A safety laser scanner hangs head down through a notch in a robot's chassis plate. It needs a support that keeps its beam level.

Datum: the scanner's vertical axis, and the plate's top face.
- The scanner weighs 1.2 kg. Its flat back is 53 mm behind the axis and has two M5 threads, 9 mm deep, 24 mm either side of centre and 59 mm above the plate.
- The plate has two M5 tapped holes, 20 mm either side of centre and 72 mm behind the axis.
- Sills jolt the scanner with up to 60 N.
- Screws must be reached from above and behind.
- It sits indoors under a cover, where some damp gets in.
- The robots take 80 a year.

Two flat faces at right angles need joining, so one bent strip does it: 3.04 mm steel, 68 mm wide, laser-cut and folded once. The upright stands 71 mm high against the scanner's back, and the foot runs 29 mm back along the plate.

A 60 N jolt acts 72 mm ahead of the foot's screws, which makes 4.3 N m. Across their holes 57 mm of width is left, and the stress there is about 49 MPa. The sheet is therefore chosen for stiffness, not strength.

All four holes are 5.5 mm for M5, which leaves a little play to level the scanner from side to side before tightening. That play can't correct a tilt to front or rear, which follows the fold: 1° off moves the beam 17 mm up or down in each metre. So the beam's height is measured near the scanner and further ahead. If it rises ahead, the bracket is taken off and its fold opened a little in a vice; if it falls, the fold is closed a little, until the beam is level. The upright's top corners are rounded to 6 mm. Zinc plating after tumbling keeps damp off the cut edges.

The part in FreeCAD (millimetres):

```python
"""Scanner bracket."""

import math
import FreeCAD as App
import Part
from FreeCAD import Vector

SIDES = (1, -1)
UP = Vector(0, 0, 1)
FRONT = Vector(0, -1, 0)
CLEAR = {3: 3.4, 4: 4.5, 5: 5.5, 6: 6.6, 8: 9, 10: 11}  # ISO 273 medium
STOUT = 3.04
MID_PLATE = 7.94


def both(points):
    """Points of the left side, then their mirror images."""
    return [(side * x, *rest) for side in SIDES for x, *rest in points]


def clear(spots, out, m, depth):
    return [Part.makeCylinder(CLEAR[m] / 2, depth, spot, -out) for spot in spots]


def folded(x, back, top, front, t):
    """The section of a sheet bent up at the back, with inside radius t."""
    near, far = 2 * t, t  # radii of the bend
    y, z = back + near, near  # centre of the bend
    k = math.sqrt(0.5)
    points = [
        Vector(x, back, top),
        Vector(x, back, z),
        Vector(x, y, 0),
        Vector(x, front, 0),
        Vector(x, front, t),
        Vector(x, y, t),
        Vector(x, back + t, z),
        Vector(x, back + t, top),
    ]
    edges = [
        Part.makeLine(points[0], points[1]),
        Part.Arc(points[1], Vector(x, y - k * near, z - k * near), points[2]).toShape(),
        Part.makeLine(points[2], points[3]),
        Part.makeLine(points[3], points[4]),
        Part.makeLine(points[4], points[5]),
        Part.Arc(points[5], Vector(x, y - k * far, z - k * far), points[6]).toShape(),
        Part.makeLine(points[6], points[7]),
        Part.makeLine(points[7], points[0]),
    ]
    return Part.Face(Part.Wire(edges))


CHASSIS_Z = 158
CHASSIS_T = MID_PLATE
CHASSIS_TOP = CHASSIS_Z + CHASSIS_T
SCANNER_BACK = 53
SCANNER_SCREWS, SCANNER_FOOT = both([(24, 225)]), both([(20, SCANNER_BACK + 19)])

top = SCANNER_SCREWS[0][1] + 12 - CHASSIS_TOP
bracket = folded(-34, SCANNER_BACK, top, SCANNER_BACK + 29, STOUT).extrude(Vector(2 * 34, 0, 0))
corners = [
    e for e in bracket.Edges
    if e.BoundBox.ZMin > top - 0.01 and abs(abs(e.CenterOfMass.x) - 34) < 0.01
]
bracket = bracket.makeFillet(6, corners)
holes = clear([Vector(x, y, STOUT) for x, y in SCANNER_FOOT], UP, 5, STOUT)
holes += clear([Vector(x, SCANNER_BACK, z - CHASSIS_TOP) for x, z in SCANNER_SCREWS], FRONT, 5, STOUT)
bracket = bracket.cut(holes)

result = bracket
Part.show(result)
```
